The working end of a glass cutter slides and swivels on a 4.44 mm brass tube and carries a carbide wheel, 4 x 1 mm with a 1.12 mm bore, on a 1.08 x 4.2 mm axle. Measure down from its top, which lands on a brass ring 7 to 9.2 mm across. Pressed home, the tube reaches 25.5 mm in and an oil wick 1.3 mm thick reaches 27.7 mm; at rest both are 2 mm less, and only when pressed may the wick touch the wheel.

An M2.5 x 5 pan head screw with a 1.5 mm dog point, set 10 mm down in the front, must seat tight with its point 0.3 mm off a keyway floor that lies 1.2 mm from the tube's axis. The wheel takes 150 N straight, or 60 N leant 30° either way along the cut. The sides run along a 5 mm straightedge over at least 10 mm, among oil and damp hands. 200,000 a year, no casting.

Bright flat steel bar, 18 x 6 mm, already has the two guide faces, so I saw the head from it, machine the rest and nickel plate it against damp.

The point's flanks rise at 45° behind and 33.5° in front, so a 30° lean touches neither, and about 11 mm of flat still bears on the straightedge. The axle lies 28.7 mm down, which puts the wheel's top at 26.7 mm: 1 mm clear of the wick at rest and 1 mm into it when pressed. The 4.5 mm bore ends in the drill's cone, which leads the wick into the wheel's slot. The slot is sawn 1.06 mm wide, leaving 0.05 mm of play after plating.

The axle hole is blind, so its floor stops the axle, and the other cheek is staked over it. The steel beside the hole is only 0.72 mm thick. A counterbore 2.5 mm deep gives the screw a floor to tighten on and sinks its head below the edge.

The part in OpenSCAD (millimetres):

```openscad
// Head, drawn wheel up: z = 0 is its top and z runs toward the wheel, x toward the front.

$fn = 96;
EPS = 0.01;

BORE_D = 4.5;  // reamed H7
FLAT_X = 1.2;  // floor of the tube's keyway, from the tube's axis
HEAD_W = 18;  // bright flat bar
HEAD_T = 6;
HEAD_L = 30.5;
HEAD_R = 0.5;
HEAD_EDGE_R = 0.2;
TIP_X = 1;
TIP_R = 1;
REAR_Z = 20.5;
FRONT_Z = 25.2;
SLOT_W = 1.06;  // sawn; after plating the wheel has 0.05 of side play
SLOT_Z = 22;
BORE_L = 26.3;
POINT_ANGLE = 118;  // the drill's cone leads the wick into the slot
AXLE_HOLE_D = 1.1;  // blind: its floor stops the axle
AXLE_Z = 28.7;
AXLE_L = 4.2;
STAKE_D = 1.7;  // dimple that closes the cheek over the axle
STAKE_MOUTH_D = 0.8;
SCREW_D = 2.5;
SCREW_L = 5;
SCREW_Z = 10;
SINK_D = 3.8;
SCREW_GAP = 0.3;  // tight on the counterbore's floor, its point stays this far off the keyway's
SINK_X = FLAT_X + SCREW_GAP + SCREW_L;
HEAD_CORNERS = [[-HEAD_W / 2, 0], [HEAD_W / 2, 0], [HEAD_W / 2, FRONT_Z], [TIP_X, HEAD_L], [-HEAD_W / 2, REAR_Z]];
CORNER_R = [HEAD_R, HEAD_R, HEAD_R, TIP_R, HEAD_R];
AXLE_PLACE = [TIP_X, HEAD_T / 2, AXLE_Z];
cover = (HEAD_T - AXLE_L) / 2;

function unit(v) = v / norm(v);

// Centre of the arc of radius r that rounds corner p between its neighbours a and b.
function arc_centre(a, p, b, r) =
    let (u = unit(a - p), v = unit(b - p))
    p + (u + v) * r / abs(cross(u, v));

// A blind hole along z, with the drill's cone.
module drilled(diameter, depth) {
    r = diameter / 2;
    point = depth + r / tan(POINT_ANGLE / 2);
    rotate_extrude()
        polygon([[0, 0], [r, 0], [r, depth], [0, point]]);
}

// A disc as thick as the head, with rounded rims.
module corner_disc(r) {
    core = r - HEAD_EDGE_R;
    rotate_extrude()
        hull() {
            translate([0, -HEAD_T / 2])
                square([core, HEAD_T]);
            for (side = [-1, 1])
                translate([core, side * (HEAD_T / 2 - HEAD_EDGE_R)])
                    circle(r = HEAD_EDGE_R, $fn = 32);
        }
}

// The bar, cut to its outline and rounded.
module head_blank() {
    n = len(HEAD_CORNERS);
    rotate([90, 0, 0])
        hull()
            for (i = [0 : n - 1])
                translate(arc_centre(
                    HEAD_CORNERS[(i + n - 1) % n],
                    HEAD_CORNERS[i],
                    HEAD_CORNERS[(i + 1) % n],
                    CORNER_R[i]
                ))
                    corner_disc(CORNER_R[i]);
}

difference() {
    head_blank();

    // bore
    translate([0, 0, -EPS])
        drilled(BORE_D, BORE_L + EPS);

    // axle hole, closed by the staked cheek
    translate(AXLE_PLACE)
        rotate([90, 0, 0]) {
            translate([0, 0, cover])
                drilled(AXLE_HOLE_D, AXLE_L);
            translate([0, 0, -EPS]) {
                cylinder(d = STAKE_MOUTH_D, h = cover + 2 * EPS);
                cylinder(r1 = STAKE_D / 2 + EPS, r2 = 0, h = STAKE_D / 2 + EPS);
            }
        }

    // slot
    translate([-HEAD_W / 2 - EPS, -SLOT_W / 2, SLOT_Z])
        cube([HEAD_W + 2 * EPS, SLOT_W, HEAD_L]);

    // screw hole and its counterbore
    translate([0, 0, SCREW_Z])
        rotate([0, 90, 0]) {
            cylinder(d = SCREW_D, h = HEAD_W / 2);
            translate([0, 0, SINK_X])
                cylinder(d = SINK_D, h = HEAD_W / 2 - SINK_X + EPS);
        }
}
```
